- Carries the motor of a bench sander on its stand, with everything that hangs on the motor.
- Datum: the motor's middle, on its axis; x along the axis, y across.
- Motor: a cylinder of 90 mm radius. Its underside has M8 threads at x ±30, a 14 mm cable bush at x +56 and an earth screw with a 10 mm terminal at x −56, all at y 0.
- Stand: a flat pad 117 mm below the axis, 225 x 233 mm, with M8 threads at x ±77, y ±98.
- Weight carried: 55 kg; allow for its centre lying 160 mm to the left.
- Hand load: 150 N down, 410 mm to the left.
- Wood dust, vibration at 3,450 rpm.
- Yearly need: 1,000.

The weight and the hand load both tip the saddle to the left. About the foot's left edge, 111 mm out, they give 540 x 0.049 + 150 x 0.299 = 71 Nm. The far screws are 188 mm from that edge and share under 400 N, which is little for two M8 screws.

A wide foot and a narrow cradle suggest a flared shell. I cast it in A356 aluminium, in sand over a core, with 6 mm walls and an open underside. The hollow lets the two motor screws go in from below, through 15 mm of metal, before the saddle meets the stand. The four foot screws go in from above, on seats 9 mm above the pad.

Two 16 mm holes clear the cable bush and the earth terminal. The foot is faced, the screw seats are spotfaced and the cradle is milled to the motor's 90 mm radius; the rest is painted as cast.

The part in FreeCAD (millimetres):

```python
"""Saddle. x and y are from the motor's middle; z is up from the stand's underside, 197 mm below the motor's axis."""

import math

import FreeCAD as App
import Part
from FreeCAD import Vector

UP = Vector(0, 0, 1)
DOWN = Vector(0, 0, -1)


def four(u, v):
    return [(i * u, j * v) for i in (-1, 1) for j in (-1, 1)]


WALL, AXIS_Z = 6, 197
SEAT_Z = 80
SADDLE_X, SADDLE_Y, SKIRT_Z, CRADLE_Z, SADDLE_SEAT_Z, CRADLE_SEAT_Z = 111, 115, 94, 128, 89, 92
SADDLE_AT = four(77, 98)
LEAD_X, MOTOR_BOLT_X = 56, (-30, 30)
MOTOR_R = 90


def boss(r, x, y, end, draft=1):
    """A drafted boss from the cradle's top level down to its seat."""
    height = CRADLE_Z - end
    tip = r - height * math.tan(math.radians(draft))
    return Part.makeCone(r, tip, height, Vector(x, y, CRADLE_Z), DOWN)


def fillet_level(shape, r, z):
    """Round the edges that lie level at height z."""
    edges = [e for e in shape.Edges if all(abs(v.Z - z) < 0.01 for v in e.Vertexes)]
    return shape.makeFillet(r, edges)


def saddle_form(inset=0, cradle=MOTOR_R):
    def flare(across, along, length, foot, waist, z, top):
        half = [
            (foot - inset, SEAT_Z),
            (foot - inset - 0.5, SKIRT_Z - inset),
            (waist - inset / 2, z - inset),
            (top - inset, CRADLE_Z - inset),
        ]
        outline = half + [(-u, v) for u, v in half[::-1]]
        points = [across * u + UP * v - along * length for u, v in outline]
        face = Part.Face(Part.makePolygon(points + points[:1]))
        solid = face.extrude(along * (2 * length))
        solid = fillet_level(solid, 42, z - inset)
        return fillet_level(solid, 2, SKIRT_Z - inset)

    lengthwise = flare(Vector(0, 1, 0), Vector(1, 0, 0), SADDLE_X, SADDLE_Y, 73, 103, 53)
    crosswise = flare(Vector(1, 0, 0), Vector(0, -1, 0), SADDLE_Y, SADDLE_X, 81, 107, 69)
    form = lengthwise.common(crosswise).cut(
        Part.makeCylinder(
            cradle + inset, 2 * SADDLE_X, Vector(-SADDLE_X, 0, AXIS_Z), Vector(1, 0, 0)
        )
    )
    if inset:
        for x, y in SADDLE_AT:
            form = form.cut(boss(13, x, y, SEAT_Z))
        for x in MOTOR_BOLT_X:
            form = form.cut(boss(11, x, 0, CRADLE_SEAT_Z))
    return form


def drill(d, depth, places, z):
    """Straight holes from level z, up or (with a negative depth) down."""
    way = UP if depth > 0 else DOWN
    return [Part.makeCylinder(d / 2, abs(depth), Vector(x, y, z), way) for x, y in places]


seat = drill(17, 16, SADDLE_AT, SADDLE_SEAT_Z)
screw = drill(9, -10, SADDLE_AT, SADDLE_SEAT_Z)
leads = drill(16, -14, [(i * LEAD_X, 0) for i in (-1, 1)], AXIS_Z - MOTOR_R + 2)

# The motor holes end in the drill's point, which just breaks into the cradle
motor = drill(9, 17, [(x, 0) for x in MOTOR_BOLT_X], CRADLE_SEAT_Z - 2)
for x in MOTOR_BOLT_X:
    motor.append(Part.makeCone(4.5, 0, 0.6 * 4.5, Vector(x, 0, CRADLE_SEAT_Z + 15)))

saddle = saddle_form().cut(saddle_form(WALL))
for hole in seat + screw + motor + leads:
    saddle = saddle.cut(hole)

result = saddle.removeSplitter()
Part.show(result)
```
